Design the front closure of an air cylinder. It guides and seals the rod, and stops the piston. Measure from the stop face, outward along the rod.

- Rod: 24 mm, sliding, in a bought bush 24 x 27 x 10 and a lip seal 24 x 30 x 3.5.
- Piston: its floor meets the stop face at 0. A 36 mm recess surrounds that floor, inside a 48 mm skirt that reaches 7.5 mm.
- Body: 50 mm bore up to 12.0 mm, then a 30° cone to a 52 mm seat at 13.7 mm.
- A retaining ring bears on the piece at 17.7 mm.
- The body's front face is at 22.2 mm and must stay clear.
- The bore joint must seal too.
- Outward load is 2,945 N at the 15 bar test. Guides outside take side loads.
- 3,000 are needed each year.

The stop must reach into the piston while the seal stays outside it, which gives a long hub inside a short rim. Solid bar would waste most of its metal, so at 3,000 a year I die-cast A380 with a cored pocket, 3° of draft and a 4.5 mm web.

The hub is 33.5 mm across at its end, widens with its draft, and clears the piston's recess by at least 0.8 mm a side. The rim starts at 8.5 mm, 1 mm beyond the skirt. Its O-ring groove, from 9.5 to 11.6 mm, lies wholly in the 50 mm bore. A matching cone locates the collar, and its flat flange meets the retaining ring.

Inside, the bush has an H7 press seat, and the lip seal has a 4 mm wide groove outboard of it. These seats, the spigot and the cone are turned in one chucking, so the rod runs true to the bore. The outer boss ends at 21.4 mm, 0.8 mm short of the front face. Chromating protects the metal.

CAD program (OpenSCAD, mm):

```openscad
// Collar.

$fn = 192;

BORE = 50;
STROKE = 30;
OVERTRAVEL = 0.3;  // keeps the stroke within +1/0 at the scatter of its stops
TRAVEL = STROKE + OVERTRAVEL;
EDGE = 0.3;  // broken edges and small lead-ins
SEAT_D = 52;
SEAT_Z = 75.5;  // a cone below it stops the collar, and leads all seals into the bore
SEAT_ANGLE = 30;
SEAT_SLOPE = 2 * tan(SEAT_ANGLE);
CLIP_Z = 79.5;
LEAD_L = 1.1;
MIDDLE = 38.5;
PISTON_L = 25;
PISTON_Z = MIDDLE - (STROKE + PISTON_L) / 2;  // retracted
PISTON_FLOOR = 20.5;
ROD_D = 24;
ROD_Z = PISTON_Z + PISTON_FLOOR;
COLLAR_Z = ROD_Z + TRAVEL;
SEAT_PLAY = 0.1;  // the body is anodised, which takes a quarter of it
FLANGE_Z = SEAT_Z - SEAT_PLAY / SEAT_SLOPE - COLLAR_Z;
FACE_Z = CLIP_Z - COLLAR_Z;
CONE_Z = FLANGE_Z - (SEAT_D - BORE) / SEAT_SLOPE;
SPIGOT_Z = 8.5;  // the spigot enters the bore, so that its gasket passes clear of the ring groove
BOSS_D = 31;
BOSS_H = 3.7;
BOSS_EDGE_R = 0.5;
BOSS_ROOT_R = 1.5;
COLLAR_L = FACE_Z + BOSS_H;
THROAT_D = 24.5;
THROAT_CHAMFER = 0.7;
HUB_D = 33.5;
RIM_ID = 43;  // cored pocket between hub and rim
WEB_T = 4.5;
DRAFT = 3;
CAST_R = 1;
BUSH_OD = 27;  // ISO 3547 section, sold oversize for an H7 seat
BUSH_L = 10;
BUSH_Z = 0.3;
ROD_GROOVE_D = 30;
ROD_GROOVE_W = 4;
ROD_GROOVE_Z = 11.7;
GLAND_DEPTH = 1.2;
GLAND_W = 2.1;
COLLAR_GLAND_Z = SPIGOT_Z + 1;

flange = SEAT_D - SEAT_PLAY;
spigot = BORE - SEAT_PLAY;

// The (diameter, z) points of a quarter round about a centre.
function arc(d, z, r, from, to, steps = 24) =
    [for (i = [0:steps]) let (a = from + (to - from) * i / steps) [d + 2 * r * cos(a), z + r * sin(a)]];

// The half section of a round piece, through (diameter, z) points.
module half_section(points) {
    polygon([for (p = points) [p[0] / 2, p[1]]]);
}

// The section of a square groove.
module band(d0, d1, z, width) {
    translate([d0 / 2, z]) square([(d1 - d0) / 2, width]);
}

// The section of all that the die leaves free round the hub, up to the web.
module collar_pocket() {
    floor_z = FACE_Z - WEB_T;
    slope = 2 * tan(DRAFT);
    offset(r = CAST_R) offset(delta = -CAST_R)
        polygon([
            [HUB_D / 2 - slope, -2],
            [(HUB_D + slope * floor_z) / 2, floor_z],
            [(RIM_ID - slope * (floor_z - SPIGOT_Z)) / 2, floor_z],
            [(RIM_ID + slope * (SPIGOT_Z + 2)) / 2, -2]
        ]);
}

module collar_blank() {
    core_d = RIM_ID - 1;  // the step lies within the pocket
    half_section(concat(
        [
            [BUSH_OD + 2 * EDGE, 0],
            [core_d, 0],
            [core_d, SPIGOT_Z],
            [spigot - 2 * EDGE, SPIGOT_Z],
            [spigot, SPIGOT_Z + EDGE],
            [spigot, CONE_Z],
            [flange, FLANGE_Z],
            [flange, FACE_Z - EDGE],
            [flange - 2 * EDGE, FACE_Z]
        ],
        arc(BOSS_D + 2 * BOSS_ROOT_R, FACE_Z + BOSS_ROOT_R, BOSS_ROOT_R, 270, 180),
        arc(BOSS_D - 2 * BOSS_EDGE_R, COLLAR_L - BOSS_EDGE_R, BOSS_EDGE_R, 0, 90),
        [
            [THROAT_D + 2 * THROAT_CHAMFER, COLLAR_L],
            [THROAT_D, COLLAR_L - THROAT_CHAMFER],
            [THROAT_D, BUSH_Z + BUSH_L],
            [BUSH_OD, BUSH_Z + BUSH_L],
            [BUSH_OD, LEAD_L]
        ]
    ));
}

module collar() {
    rotate_extrude()
        difference() {
            collar_blank();
            collar_pocket();
            band(BORE - 2 * GLAND_DEPTH, BORE, COLLAR_GLAND_Z, GLAND_W);
            band(ROD_D, ROD_GROOVE_D, ROD_GROOVE_Z, ROD_GROOVE_W);
        }
}

collar();
```
